Spoken commands reach a teaching car through this part, which stands on a circuit board 1.6 mm thick near the car's nose. It has two 0.8 mm holes, 2 mm apart, and their middle is the datum. Above it, the lower edge of an upright board crosses 8.9 mm over the surface. A light's corner lies 4.3 mm ahead, and soldered leads come up 6.3 mm to one side. Sound arrives from above and in front. Motors run on the same board, so the capsule needs screening against electrical noise. Classrooms are dry and at room temperature; 4,000 are needed a year.

Screening asks for a metal case, so the capsule is a drawn aluminium can, which is cheap to press and closes round the electret element.

It is 6 mm across, which leaves 1.3 mm to the light, and 2.3 mm high. With 8.9 mm under the upright board, more than 6 mm stays open above it for sound to enter.

The top has a shallow recess, 5 mm across and 0.2 mm deep, for the sound inlet, inside a rim 0.5 mm wide. The edges are rounded to 0.3 mm, as drawing leaves them. Two 0.45 mm tinned leads, 2 mm apart, pass through the board and stand out 1.3 mm for soldering, so the capsule sits flat on the surface and needs no other support.

A solid can with a blind recess would pick up nothing: sound couldn't enter, the electret element would have no room, and both leads would end in the same metal. So the can is hollow, of 0.2 mm sheet, with an inlet of 1 mm through the recess and a room for the element 5.6 mm across and 1.3 mm high. Its lower edge is turned in under an insulating disc, 0.4 mm thick, which carries both leads. A track on the disc joins the ground lead to the can, which also makes the can a screen, and the signal lead stays 0.95 mm clear of the metal. A stock 6 mm electret capsule with pins has all this, so it is bought whole, with the element, which the program leaves out.

CAD program (CadQuery, mm):

```python
"""Microphone."""

import cadquery as cq

LEAD = 0.45
TAIL_L = 2.9
MIC = (6, 2.3)
MIC_WALL, MIC_LIP, MIC_DISC, MIC_INLET_D = 0.2, 0.8, 0.4, 1  # the can's sheet and turned-in edge, the insulating disc above that edge, the sound inlet


def row(count, pitch, along="x"):
    places = [(k - (count - 1) / 2) * pitch for k in range(count)]
    return [(p, 0) if along == "x" else (0, p) for p in places]


MIC_PINS = row(2, 2)


def leads(places, size=(LEAD, LEAD, TAIL_L)):
    """Returns a part's leads, down through the board."""
    tails = cq.Workplane("XY").pushPoints(places).box(*size, centered=(True, True, False))
    return tails.translate((0, 0, -size[2]))


# can, disc and leads are drawn as one solid; the disc insulates
microphone = (
    cq.Workplane("XY")
    .circle(MIC[0] / 2)
    .extrude(MIC[1])
    .edges("%CIRCLE")
    .fillet(0.3)
)
top = cq.Workplane("XY", origin=(0, 0, MIC[1]))
microphone = microphone.cut(top.circle(MIC[0] / 2 - 0.5).extrude(-0.2))
microphone = microphone.cut(top.circle(MIC_INLET_D / 2).extrude(-MIC[1] / 2))

# room for the electret element
room = (
    cq.Workplane("XY", origin=(0, 0, MIC_WALL + MIC_DISC))
    .circle(MIC[0] / 2 - MIC_WALL)
    .extrude(MIC[1] - 0.2 - 2 * MIC_WALL - MIC_DISC)
)
microphone = microphone.cut(room)

# bares the disc, so that the leads pass clear of the can
microphone = microphone.cut(cq.Workplane("XY").circle(MIC[0] / 2 - MIC_LIP).extrude(MIC_WALL))

microphone = microphone.union(
    leads([(*at, MIC_WALL) for at in MIC_PINS], (LEAD, LEAD, TAIL_L + MIC_WALL))
)

# track from the ground lead to the can
track = (
    cq.Workplane("XY")
    .box(1.4, LEAD, 0.1, centered=(False, True, False))
    .translate((MIC_PINS[0][0] - 1.4, MIC_PINS[0][1], MIC_WALL - 0.1))
)
microphone = microphone.union(track)

result = microphone
```
